This part holds a 1.3 kg display aircraft over a plinth. Datum: plinth top on the centreline, y aft, z up.

- **Belly:** supplied as a surface, pitched 8 degrees nose up, at z 100.8 above y −34, where the centre of mass lies. It rests on this part.
- **Upright pin at y −34:** shank 12.1 mm, from z 93 to 100.5, over a flange of 18 × 1.5 mm. It is pressed in from below, on an anvil.
- **Dowel at y −6:** 5 mm, 10 deep from z 102.7.
- **Steel bar:** 50 × 10 mm, y −56.5 to 49.5, underside at z 0.3, glued, with M4 screws at x ±16, y 43.5 into inserts (hole 5.6, length 8). On open plinths an M6 screw pulls this bar down onto the plinth.
- **Four rubber pads:** 8 × 2.2 mm, placed as wide as possible.

The foot may cover 100 × 130 mm. A hand may add 1.5 N·m of roll. Indoors; ten a year.

The load is steady and lasts for years, so I choose PA12, which bears it without cracking. At ten a year it is sintered in one piece, upright, then drilled and reamed in a jig.

The shape is a C. Its open front lets the anvil in under the pin, and the cradle reaches forward to y −46, under the centre of mass. The upright is about 11 mm thick and 65 wide, less a 21 mm window: 12.8 N × 75 mm / 820 mm³ gives 1.2 MPa.

The cradle's top is cut to the belly. The pin's hole is 12 mm, a press of 0.1, with a recess below for the flange; the dowel's is 4.95.

The foot measures 88 × 117 mm, with the pads in its corners. The bar's pocket leaves 0.4 mm all round for epoxy and 2.7 mm of nylon above. The rim stays 0.8 mm off the plinth, so the steel touches first when the stand is clamped down.

CAD program (CadQuery, mm):

```python
"""Stand pylon. One C without a seam: the foot's shell, a leaning upright with a window, and a cradle under the belly."""

import math
import cadquery as cq

CLIMB = 8
DATUM_Y, DATUM_Z = -278, 203.5
AIR = cq.Location((0, DATUM_Y, DATUM_Z), (1, 0, 0), -CLIMB)
PLAY = 0.2  # a side, round the pin's flange
GLUE = 0.1  # margin that keeps the underside's edge out of the rounding
PRESS = 0.05
SPARE = 1  # reach of the cutter above the mouth of the dowel's hole
BED = 0.02  # between the cradle and the belly
LEAD = 0.3  # lead-in chamfers
FAR, ACROSS = 700, 66  # reach of cutters, through everything; and width of each half of the stand before its cheek is cut
FUSELAGE = (
    (4.5, 0.6, -48.6, -47.4, -48, 2, 2),
    (4.8, 2.6, -50.3, -45.4, -47.9, 2, 2),
    (6, 6, -53, -42, -47.5, 2, 2),
    (10, 11.5, -56.5, -36.5, -46.5, 2, 2.1),
    (25, 23, -61.5, -21, -43, 2.1, 2.3),
    (54, 35, -65.5, 0, -37, 2.2, 2.5),
    (102, 47, -69, 25, -29, 2.4, 2.7),
    (151, 53, -72, 41, -22, 2.6, 2.8),
    (200, 55, -72, 47.5, -15, 2.8, 2.8),
    (250, 52, -68.5, 48, -8, 2.8, 2.7),
    (300, 44, -57.5, 44, 0, 2.7, 2.5),
    (350, 33, -40, 40, 7, 2.5, 2.3),
    (400, 23, -19, 37, 14, 2.3, 2.1),
    (450, 16, -2, 35, 18, 2.2, 2),
    (500, 12, 7, 34, 21, 2.1, 2),
    (548, 8, 13, 32, 22, 2, 2),
    (563, 5, 17, 28, 22.5, 2, 2),
    (567, 2.4, 20, 25, 22.5, 2, 2),
    (567.8, 0.6, 21.9, 23.1, 22.5, 2, 2),
)
PIN_Y, PIN_Z = -34, 100.5  # the pin's shank ends just under the belly, which bears on the cradle
PIN_D = 12
PIN_L = 20
PIN_FLANGE_D = 18
PIN_SHANK_L = 7.5
KEY_Y = -6
KEY_Z = 102.7
KEY_D = 5
KEY_DEEP = 10
FOOT_Y, FOOT_HALF = (-65, 52), (44, 39)  # front and rear
FOOT_Z, FOOT_TOP, STAND_EDGE = 0.8, 13, 4
CRADLE_Y, CRADLE_TOP, CRADLE_HALF = -46, 112, 23  # the cradle reaches forward under the centre of mass
CRADLE_PLAN = ((28, CRADLE_Y, 23), (43, 60, 0))
STAND_SIDE = (
    (FOOT_Y[0], FOOT_Z, 0), (FOOT_Y[1], FOOT_Z, 0), (FOOT_Y[1], 18, 30), (36, CRADLE_TOP, 26), (CRADLE_Y - 1, CRADLE_TOP, 0),
    (CRADLE_Y - 1, 92.5, 5), (28, 86, 14), (43, FOOT_TOP, 13), (-61, FOOT_TOP, 8),
)
PYLON_WINDOW_W, PYLON_WINDOW_Z, PYLON_WINDOW_R = 21, (35, 70), 5
SOLE_W, SOLE_T, SOLE_Y, SOLE_Z, SOLE_PLAY = 50, 10, (-56.5, 49.5), 0.3, 0.4  # the foot's core of bright flat steel bar, let in from below; it stands proud of the shell, so that the hold-down screw clamps steel to the plinth
SOLE_TOP = SOLE_Z + SOLE_T
FOOT_SCREWS = ((-16, 43.5), (16, 43.5))
PAD_T = 2.2
PAD_SEAT_D = 8.6
PADS = ((-38, -59), (38, -59), (-33.5, 46), (33.5, 46))  # in the very corners
M4_INSERT = 5.6
M4_INSERT_L = 8
MELT_ROOM = 2  # under each insert, for the melt and the screw's tip


def spaced(rows, count, crowd=0):
    """Rows at even steps (closer toward the ends, by `crowd`), on curves that pass through the given ones and never overshoot them."""
    steps = [math.dist(a[:4], b[:4]) for a, b in zip(rows, rows[1:])]
    rates = [[(v - u) / h for u, v in zip(a, b)] for a, b, h in zip(rows, rows[1:], steps)]
    slopes = [rates[0], *([2 * p * q / (p + q) if p * q > 0 else 0 for p, q in zip(a, b)] for a, b in zip(rates, rates[1:])), rates[-1]]
    out = []
    for i in range(count):
        u = i / (count - 1)
        s, k = sum(steps) * (u - crowd * math.sin(math.tau * u) / math.tau), 0
        while k < len(steps) - 1 and s > steps[k]:
            s, k = s - steps[k], k + 1
        t, h = s / steps[k], steps[k]
        ends = zip(rows[k], rows[k + 1], slopes[k], slopes[k + 1])
        out.append([a + t * t * (3 - 2 * t) * (b - a) + t * (1 - t) * h * ((1 - t) * p - t * q) for a, b, p, q in ends])
    return out


def inset(rows, wall):
    """The rows of the surface that lies a wall's thickness under a hull."""
    out = []
    for k, row in enumerate(rows):
        a, b = rows[max(k - 1, 0)], rows[min(k + 1, len(rows) - 1)]
        flare = [way * (b[i] - a[i]) / (b[0] - a[0]) for i, way in ((1, 1), (2, -1), (3, 1))]
        along = wall * math.sin(math.atan(sum(flare) / 3))
        half, bottom, top = (f * along - wall * math.hypot(1, f) for f in flare)
        out.append([row[0] + along, row[1] + half, row[2] - bottom, row[3] + top, *row[4:]])
    return [row for row in out if min(row[1], row[4] - row[2], row[3] - row[4]) > 0.4]


def hull_section(y, half, bottom, top, mid, above, below):
    """Two half superellipses that meet at the widest level."""
    edges, step = [], math.pi / 12
    for high, n in ((top - mid, above), (bottom - mid, below)):
        rays = [(math.cos(k * step), math.sin(k * step)) for k in range(13)]
        rays = [(c / (reach := (abs(c) ** n + abs(s) ** n) ** (1 / n)), s / reach) for c, s in rays]
        points = [cq.Vector(half * c, y, mid + high * s) for c, s in rays]
        tangents = [cq.Vector(0, 0, way * high * step) for way in (1, -1)]
        edges.append(cq.Edge.makeSpline(points, tangents, parameters=[float(k) for k in range(13)], scale=False))
    return cq.Wire.assembleEdges(edges)


def fuselage(wall=0):
    return cq.Solid.makeLoft([hull_section(*row) for row in inset(spaced(FUSELAGE, 64, 0.7), wall)])


def outline(corners):
    """A polygon with rounded corners."""
    points = [corner[:2] for corner in corners]
    shape = cq.Sketch().polygon(points + points[:1])
    for u, v, radius in corners:
        if radius:
            shape = shape.reset().vertices(cq.selectors.NearestToPointSelector((u, v, 0))).fillet(radius)
    return shape.reset()


def both_sides(corners):
    return corners + tuple((-x, y, radius) for x, y, radius in corners[::-1])


def socket(d, depth, clear=0.5):
    """A blind hole down from z = 0, with its lead-in."""
    r = d / 2
    return (
        cq.Workplane("XZ")
        .polyline([(0, -depth), (r, -depth), (r, -LEAD), (r + LEAD, 0), (r + LEAD, clear), (0, clear)])
        .close()
        .revolve(360, (0, 0, 0), (0, 1, 0))
    )


front, rear = (cq.Vector(half, y, FOOT_Z) for half, y in zip(FOOT_HALF, FOOT_Y))
cheek = cq.Plane(origin=front, normal=(rear - front).cross(cq.Vector(CRADLE_HALF, FOOT_Y[1], CRADLE_TOP) - front))
corners = (
    cq.Workplane(origin=(0, -FAR, PYLON_WINDOW_Z[1]))
    .box(2 * FAR, FAR, FAR, centered=(True, False, False))
    .cut(cq.Workplane("XY").placeSketch(outline(both_sides(CRADLE_PLAN))).extrude(FAR, both=True))
)
window = (
    cq.Workplane(origin=(0, 0, PYLON_WINDOW_Z[0]))
    .box(PYLON_WINDOW_W, FAR, PYLON_WINDOW_Z[1] - PYLON_WINDOW_Z[0], centered=(True, False, False))
    .edges("|Y")
    .fillet(PYLON_WINDOW_R)
)
pylon = (
    cq.Workplane("YZ")
    .placeSketch(outline(STAND_SIDE))
    .extrude(ACROSS)
    .cut(cq.Workplane(cheek).rect(2 * FAR, 2 * FAR).extrude(FAR))
    .faces(cq.selectors.ParallelDirSelector(cheek.zDir))
    .edges()
    .filter(lambda e: e.Center().z > FOOT_Z + GLUE)
    .fillet(STAND_EDGE)
    .mirror("YZ", union=True)
    .cut(window)
    .cut(corners)
    .cut(fuselage(-BED).moved(AIR))
)

# Seats of the upright pin and the dowel
pin_seat = (0, PIN_Y, PIN_Z - PIN_SHANK_L)
pylon = (
    pylon.cut(cq.Workplane(origin=pin_seat).circle(PIN_FLANGE_D / 2 + PLAY).extrude(-PIN_L))
    .cut(socket(PIN_D, PIN_L).rotate((0, 0, 0), (1, 0, 0), 180).translate(pin_seat))
    .cut(socket(KEY_D - PRESS, KEY_DEEP, SPARE).translate((0, KEY_Y, KEY_Z)))
)

# Underneath: the steel core's pocket, the inserts' holes and the pads' seats
pylon = pylon.cut(
    cq.Workplane(origin=(0, sum(SOLE_Y) / 2, FOOT_Z))
    .rect(SOLE_W + 2 * SOLE_PLAY, SOLE_Y[1] - SOLE_Y[0] + 2 * SOLE_PLAY)
    .extrude(SOLE_TOP - FOOT_Z)
)
insert_hole = socket(M4_INSERT, M4_INSERT_L + MELT_ROOM).rotate((0, 0, 0), (1, 0, 0), 180)
for x, y in FOOT_SCREWS:
    pylon = pylon.cut(insert_hole.translate((x, y, SOLE_TOP)))
pylon = pylon.cut(cq.Workplane("XY").pushPoints(PADS).circle(PAD_SEAT_D / 2).extrude(PAD_T))

result = pylon
```
